A walking toy triceratops wears an armour panel on its right flank, pressed on by the child. Datum: x toward the tail, y up from the floor, z outward from the toy's middle plane, in mm.

- Cover the step between chest and belly, roughly x -15 to 40, y 76 to 100.
- Chest face at z 10.5, only behind x 9.5 and below y 96.5, with ribbed holes for 3 mm pegs, 3 deep, at (18, 92) and (28, 92).
- Belly face at z 15.5, below y 81.2 (below 78.8 ahead of x 8).
- A 7 mm boss at (0, 69) stands out to z 18.75.
- The front leg's inner face sweeps past at z 19, over x -15 to 15 and up to y 84, and can rock 0.6 inward.
- A horn arm passes ahead of x 5, above y 96.8.
- One 2.8 mm stud for clip-on accessories, at least 4 long, behind the leg's sweep.
- Indoor use, knocks from play.
- 60,000 a year.

The leg sets the outer face. At z 18.0 the plate leaves 1.0 mm, and 0.4 mm when the leg rocks inward. The belly below is already at 15.5, so the plate is a thin shell there, with its rim cut back to 15.6 to pass over the belly. Above the belly the rim drops to the chest face at 10.5; ahead of x 9.5 and above y 96.5, where the chest ends, it hangs free at that depth. The upper part, clear of the leg, needs less depth: its face is at 15.5, with two ribs 1.4 mm high on it.

It is injection moulded in ABS with 1.2 mm walls and 1° of draft. The core forms the relief over the belly, so a plain two-plate mould does. Two 4.2 mm posts reach down from the upper part and end in 3 mm pegs, 3 mm long. Both pegs are toward the rear, so the front end is only steadied by the belly beneath it.

The accessory stud stands at (26.5, 83) on a 5 mm foot, well behind the leg.

The model, in CadQuery:

```python
"""Flank plate right. Drawn as the left plate, z outward, and mirrored at the end: in the result outward is -z."""

from math import cos, radians, sin, tan
import cadquery as cq

WALL = 1.2
DRAFT, SHUT_OFF = 1.0, 3.0  # walls; the sides of notches, where the mould's halves shut on each other
PEG = 3.0
PEG_LONG = 3.0
POST = 4.0
STUD, STUD_LONG, STUD_FOOT = 2.8, 6.0, 5.0  # accessory studs on the armour
LINE_WIDE, LINE_DEEP = 0.6, 0.3  # panel lines


def polar(centre, radius, angle):
    return centre[0] + radius * cos(radians(angle)), centre[1] + radius * sin(radians(angle))


def contour(points, z, by=0.0):
    """An outline of corners (x, y) at height z, moved inward by one size or one for each side. A side that closes up drops out."""
    n, spots = len(points), [cq.Vector(x, y, z) for x, y in points]
    by = by if isinstance(by, list) else [by] * n
    ways = [(spots[(i + 1) % n] - spots[i]).normalized() for i in range(n)]
    hand = 1 if sum(spots[i - 1].cross(spots[i]).z for i in range(n)) > 0 else -1
    starts = [p + cq.Vector(-w.y, w.x, 0) * (hand * b) for p, w, b in zip(spots, ways, by)]
    sides = list(range(n))
    while True:
        meet = {
            j: starts[i] + ways[i] * ((starts[j] - starts[i]).cross(ways[j]).z / ways[i].cross(ways[j]).z)
            for i, j in zip(sides[-1:] + sides, sides)
        }
        left, shortest = min(((meet[j] - meet[i]).dot(ways[i]), i) for i, j in zip(sides, sides[1:] + sides[:1]))
        if left > 0.05:
            break
        sides.remove(shortest)
    return [meet[next((j for j in sides if j >= i), sides[0])] for i in range(n)]


def ruled(*contours):
    """The ruled loft through contours with like corners; straight sides give plane faces."""
    outlines = [contours[0], contours[-1]]
    for low, high in zip(contours, contours[1:]):
        outlines += [[low[i - 1], low[i], high[i], high[i - 1]] for i in range(len(low))]
    outlines = [[p for k, p in enumerate(o) if (p - o[k - 1]).Length > 1e-6] for o in outlines]
    faces = [cq.Face.makeFromWires(cq.Wire.makePolygon(o, close=True)) for o in outlines if len(o) > 2]
    return cq.Solid.makeSolid(cq.Shell.makeShell(faces))


def drafted(points, z0, z1, edge=None, rise=0.0, by=0.0, draft=DRAFT):
    """An outline drawn from z0 to z1 with draft, its top edge bevelled by edge (one size for each side) over the height rise."""
    way, height, lean = 1 if z1 > z0 else -1, abs(z1 - z0), tan(radians(draft))
    rings = [contour(points, z0, by), contour(points, z1 - way * rise, by + lean * (height - rise))]
    if rise:
        rings.append(contour(points, z1, [by + lean * height + e for e in edge]))
    return ruled(*rings)


def skin(tiers, rim, wall=0.0):
    """The body of a shell from its tiers (outline, top, bevel, rise), standing on rim; with wall, the room inside it."""
    first, *others = [
        drafted(points, rim - 2 * wall, top - wall, edge, rise, wall - 2 * wall * tan(radians(DRAFT)))
        for points, top, edge, rise in tiers
    ]
    body = cq.Workplane(obj=first)
    for other in others:
        body = body.union(other)
    return body


def taper(at, d, z0, z1, draft):
    """A round of diameter d at z0 that narrows toward z1."""
    height = abs(z1 - z0)
    return cq.Solid.makeCone(
        d / 2, d / 2 - height * tan(radians(draft)), height, cq.Vector(at[0], at[1], z0), cq.Vector(0, 0, z1 - z0)
    )


def strip(path, width):
    """The outline of a band along a path."""
    spots = [cq.Vector(x, y, 0) for x, y in path]
    ways = [(b - a).normalized() for a, b in zip(spots, spots[1:])]
    across = [
        cq.Vector(-(a + b).y, (a + b).x, 0) * (width / 2 / (1 + a.dot(b)))
        for a, b in zip(ways[:1] + ways, ways + ways[-1:])
    ]
    band = [s + c for s, c in zip(spots, across)] + [s - c for s, c in zip(spots, across)][::-1]
    return [(p.x, p.y) for p in band]


LEG_IN = 19.0
TORSO_OUT, CHEST_OUT = 15.5, 10.5
FLANK_PEGS = [(18, 92), (28, 92)]
LEG_CLEAR = 1.0  # between the flank plate and the front leg, which passes over it and rocks on its pins
FLANK_RIM, FLANK_UPPER, FLANK_FACE = CHEST_OUT, 15.5, LEG_IN - LEG_CLEAR
FLANK_TIERS = [
    ([(35.5, 99.5), (29.5, 103.5), (13, 104.5), (10.5, 97.5), (5.5, 90), (5.5, 84), (33, 84), (33, 91)], FLANK_UPPER, [3, 3.5, 1.5, 1.5, 0.5, 0.5, 1.5, 2], 3.5),
    ([(-15, 85.5), (-19, 80.5), (-16.5, 74.5), (18, 75.5), (19, 72.5), (26, 71), (35, 76.5), (45, 78.5), (44.3, 83.5), (39, 83.5), (34, 90.8), (22, 91), (11.5, 89), (-4, 86)], FLANK_FACE, [1, 1, 0.4, 0.4, 0.4, 0.4, 0.4, 0.4, 0.6, 1, 2.4, 2.4, 2.4, 1.5], 2)]


def flank_notch():
    """Over the torso's side. Its outline holds at the roof, and widens toward the rim."""
    points = [(-25, 65), (50, 65), (50, 81.4), (13.5, 81.4), (7.5, 79), (-25, 79)]
    return drafted(points, TORSO_OUT + 0.1, FLANK_RIM - 0.1, draft=-SHUT_OFF)


plate = skin(FLANK_TIERS, FLANK_RIM).cut(skin(FLANK_TIERS, FLANK_RIM, WALL)).cut(flank_notch())

# Accessory stud, on a foot with four notches
stud = (26.5, 83)
plate = plate.union(taper(stud, STUD_FOOT, FLANK_FACE - 0.6, FLANK_FACE + 1.4, 5))
for k in range(4):
    plate = plate.cut(taper(polar(stud, STUD_FOOT / 2, 45 + 90 * k), 1.4, FLANK_FACE + 1.5, FLANK_FACE + 0.5, 5))
plate = plate.union(
    cq.Workplane("XY", origin=(*stud, FLANK_FACE + 1))
    .circle(STUD / 2)
    .extrude(STUD_LONG - 1)
    .faces(">Z")
    .edges()
    .chamfer(0.3)
)

for at in [(33, 82.5), (20, 81)]:
    plate = plate.union(taper(at, 2.8, FLANK_FACE - 0.5, FLANK_FACE + 1, 15))

# Ribs on the upper face
for x in (16, 23.5):
    plate = plate.union(drafted(strip([(x, 90), (x, 96)], 2.6), FLANK_UPPER - 0.1, FLANK_UPPER + 1.4, draft=3))

# Panel line
plate = plate.cut(
    drafted(strip([(-10, 81), (0, 82.5), (12, 79.5)], LINE_WIDE), FLANK_FACE + 0.1, FLANK_FACE - LINE_DEEP, draft=3)
)

# Posts to the rim, where the other piece lands, each ending in a peg with its lead-in
for at in FLANK_PEGS:
    plate = plate.union(taper(at, POST + 0.2, FLANK_UPPER - 1, FLANK_RIM, 0.6))
    plate = plate.union(
        cq.Workplane("XY", origin=(*at, FLANK_RIM))
        .circle(PEG / 2)
        .extrude(-PEG_LONG)
        .faces("<Z")
        .edges()
        .chamfer(0.3)
    )

result = plate.mirror("XY")
```
